At the tip of a robot's wrist, a 30 W motor drives a strain wave reducer directly. Between the two sits this part, which joins them and closes the reducer's grease room.

Datum: the motor's mounting face, towards the reducer.
- Motor: 25 mm square, pilot Ø20 x 2.5, two M3 threads 6 mm deep on Ø28, opposite each other and in line with two of the wrist's threads, shaft 16 mm long, with a shaft seal in the motor. The reducer's wave generator needs the last 9 mm of the shaft, counted from the reducer's face.
- Wrist: a bore of Ø55 with a seat level with the datum, open inside Ø36, with four M3 threads on Ø49.
- Reducer: Ø55, with four through holes on Ø49 for long screws into the wrist. Inside Ø36 its parts turn 2 mm from its face.
- Peak torque: 10 N m.
- Yearly number: 450.

The shaft fixes the thickness: 16 mm less the 9 mm that the wave generator needs leaves 7 mm. The rest is a plain ring, turned from 6061 bar so that its 55 mm outside and 20 mm bore run true to each other. That centres the motor on the reducer.

The long screws that hold the reducer also clamp this ring against the wrist's seat, through four 3.4 mm holes on 49 mm. At 10 N m each carries 10/(0.0245 x 4) = 102 N.

The motor must be screwed on first, from the reducer's side, where parts turn only 2 mm away. Its two M3 heads therefore lie in counterbores 3.5 mm deep, fully below the face. Under them 3.5 mm of metal remains, and an M3 x 8 screw reaches 4.5 mm into the motor's 6 mm thread. Both faces are flat and unbroken outside the holes, so liquid gasket can close the grease room; round the shaft, the motor's own seal closes it. The ring is anodised.

The model, in build123d:

```python
"""Twist motor flange."""

import math
from typing import NamedTuple
from build123d import *

STOCK = 2
FIT = 0.03
LEAD = 0.5
FINE_PITCH = {8: 1}  # the thread of an M8 connector to IEC 61076-2-104
PITCH = {2.5: 0.45, 3: 0.5, 4: 0.7, 5: 0.8, 6: 1, 10: 1.5, **FINE_PITCH}


class Motor(NamedTuple):
    watts: int
    frame: float
    corner: float
    pilot: float
    pcd: float
    flange: float
    shaft: float
    shaft_l: float
    stator: float
    brake: float
    encoder: float
    angles: tuple


MOTOR_30 = Motor(30, 25, 33, 20, 28, 7, 5, 16, 50, 20, 16, (45, 225))


class Reducer(NamedTuple):
    d: float
    ring_h: float
    height: float
    pcd: float
    count: int
    screw: int
    out_d: float
    out_pcd: float
    out_count: int
    out_screw: int
    cup_r: float
    hollow: float = 0
    shaft: float = 0
    shaft_end: float = 0
    spigot: float = 0


WRIST_GEAR = Reducer(55, 22, 25, 49, 6, 3, 36, 29, 12, 3, 18)
TWIST_FLANGE_T = 7


def up(z, x=0, y=0):
    return Location((x, y, z))


def polar(r, angle):
    return r * math.cos(math.radians(angle)), r * math.sin(math.radians(angle))


def circle(pcd, count, start=0):
    return [polar(pcd / 2, start + 360 * k / count) for k in range(count)]


class Holes(NamedTuple):
    """Like holes in a face whose z points out of the metal. kind: drill, ream or tap (d is then the thread); sink: a counterbore."""
    at: Location
    points: list
    d: float
    depth: float
    kind: str = "drill"
    through: bool = False
    sink: tuple = ()

    @property
    def drilled(self):
        return self.depth + (0 if self.through or self.kind == "drill" else 3 * PITCH[self.d] if self.kind == "tap" else 1)

    def places(self, lift=0):
        return [self.at * Pos(x, y, lift) for x, y in self.points]


class Seat(NamedTuple):
    """A bore in a casting, from the face `at` down; cored: the diameter that the casting brings; fit: finished with the boring head."""
    at: Location
    d: float
    depth: float
    cored: float = 0
    fit: bool = False


def outline(points, plane=Plane.XY):
    """A polygon; a third number rounds that corner."""
    turn = sum(a[0] * b[1] - b[0] * a[1] for a, b in zip(points, [*points[1:], points[0]]))
    with BuildSketch(plane) as sketch:
        Polygon(*[p[:2] for p in (points if turn > 0 else points[::-1])], align=None)
        for p in points:
            if len(p) > 2:
                fillet(sketch.vertices().sort_by_distance((p[0], p[1], 0))[0], p[2])
    return sketch.sketch


def turned(profile, at=Location()):
    """The solid of an (r, z) profile."""
    with BuildPart() as part:
        revolve(outline(profile, Plane.XZ), Axis.Z)
    return at * part.part


def machine(*features):
    """Cuts seats and holes into the part that is being built."""
    for f in features:
        r = f.d / 2
        if isinstance(f, Seat):
            mouth = [(r, -LEAD), (r + LEAD, 0), (r + LEAD, STOCK + 2)] if f.fit else [(r, STOCK + 2)]
            add(turned([(0, -f.depth), (r, -f.depth), *mouth, (0, STOCK + 2)], f.at), mode=Mode.SUBTRACT)
            continue
        core, end = r - (PITCH[f.d] / 2 if f.kind == "tap" else 0.1), -f.depth - 0.5 * f.through
        tip = [(0, -f.drilled), (core, -f.drilled), (core, end)] if f.drilled > f.depth else [(0, end)]
        mouth = [(r, -f.sink[1]), (f.sink[0] / 2, -f.sink[1]), (f.sink[0] / 2, 0.5)] if f.sink else [(r, 0.5)]
        hole = turned([*tip, (r, end), *mouth, (0, 0.5)])
        add([place * hole for place in f.places()], mode=Mode.SUBTRACT)


def motor_points(motor, x, y):
    return [(x + u, y + v) for u, v in (polar(motor.pcd / 2, a) for a in motor.angles)]


TWIST_POINTS = circle(WRIST_GEAR.pcd, 4, 45)
TWIST_FLANGE_PROFILE = [(MOTOR_30.pilot / 2 + 0.3, 0), (WRIST_GEAR.d / 2 - LEAD, 0), (WRIST_GEAR.d / 2 - FIT / 2, LEAD), (WRIST_GEAR.d / 2 - FIT / 2, TWIST_FLANGE_T), (MOTOR_30.pilot / 2, TWIST_FLANGE_T), (MOTOR_30.pilot / 2, 0.3)]
TWIST_FLANGE_HOLES = [Holes(up(TWIST_FLANGE_T), TWIST_POINTS, 3.4, TWIST_FLANGE_T, through=True), Holes(up(TWIST_FLANGE_T), motor_points(MOTOR_30, 0, 0), 3.4, TWIST_FLANGE_T, through=True, sink=(6, 3.5))]

with BuildPart() as part:
    revolve(outline(TWIST_FLANGE_PROFILE, Plane.XZ), Axis.Z)
    machine(*TWIST_FLANGE_HOLES)

result = part.part
```
